- Keeps a relay's sliding card pressed lightly toward the coil, so that the card always starts back when the coil is switched off.
- It stands in a pocket in the plastic base: 1.56 mm long, 3.98 mm wide and 3.5 mm deep. Nothing else holds it from below, and it goes in from above.
- It touches the card 15.7 mm above the pocket's mouth. At rest this point lies 1.4 mm toward the coil from the pocket's far wall; the card then moves 1.5 mm away from the coil.
- Force on the card: at least 0.05 N at rest, at most 0.25 N at full travel.
- The card's opening for it is 1.0 x 4.4 mm.
- Warm surroundings, up to about 120 °C; no current.
- 1,000,000 a year.

A soft spring in little room calls for a long, thin leaf. Stainless spring steel 301 is stamped and bent from 0.1 mm strip, 4 mm wide, and needs no plating.

The leaf's rate at the card is 3 x 190,000 x 0.00033 / 15.5³ = 0.05 N/mm. Set 6 degrees further over when free, it is bent 1.62 mm at rest and presses with about 0.08 N. After 1.5 mm more it gives 0.16 N. The stress at the root is then about 370 MPa, modest for hard 301.

The foot is a U, drawn 1.6 mm across, 0.04 mm wider than the pocket. Free, its short leg leans 5 degrees outward, which sets the leg's end another 0.2 mm out, so the foot squeezes in and holds itself without a rivet or glue. Its short leg is 2.5 mm high, and the bends have an inner radius of 0.6 mm.

From the root the leaf leans 5 degrees toward the coil, which brings it to the card at rest.

CAD program (CadQuery, mm):

```python
"""Return spring, drawn as it stands in the relay at rest.

Free, its leaf leans 6 degrees further toward the coil, and its short leg 5 degrees outward.
The origin is the leaf's root, 0.2 mm above the pocket's mouth; y runs up, and the coil lies toward -x.
floor_y (the pocket's mouth) and root_y are heights above the circuit board.
"""

from math import cos, radians, sin, tan
import cadquery as cq

floor_y = 7
root_y = 7.2
return_t = 0.1
return_w = 4
return_lean = 5
return_length = 15.6
return_r, return_clip, return_foot = 0.6, 1.5, 3.5


def along(lean, distance):
    """The point so far up a leaf that leans toward the coil."""
    return -distance * sin(radians(lean)), distance * cos(radians(lean))


def return_side(offset):
    """One side of the strip, so far outward from its centre line, with sharp corners."""
    bottom = floor_y - return_foot + return_t / 2 - root_y
    lean = radians(return_lean)
    tip_x, tip_y = along(return_lean, return_length)
    return [
        (-return_clip - offset, bottom + return_foot - 1),
        (-return_clip - offset, bottom - offset),
        (offset, bottom - offset),
        (offset, offset * tan(lean / 2)),
        (tip_x + offset * cos(lean), tip_y + offset * sin(lean)),
    ]


def round_corners(body, corners, r):
    """Fillet the edges that stand on these corners of the edge view."""
    edges = [
        body.edges("|Z").edges(cq.selectors.NearestToPointSelector((x, y, 0))).val()
        for x, y in corners
    ]
    return body.newObject(edges).fillet(r)


def make_return_spring():
    """Its foot is a U, which is squeezed into the base."""
    outer = return_side(return_t / 2)
    inner = return_side(-return_t / 2)
    spring = (
        cq.Workplane("XY")
        .polyline(outer + inner[::-1])
        .close()
        .extrude(return_w / 2, both=True)
    )
    spring = round_corners(spring, inner[1:-1], return_r)
    return round_corners(spring, outer[1:-1], return_r + return_t)


result = make_return_spring()
```
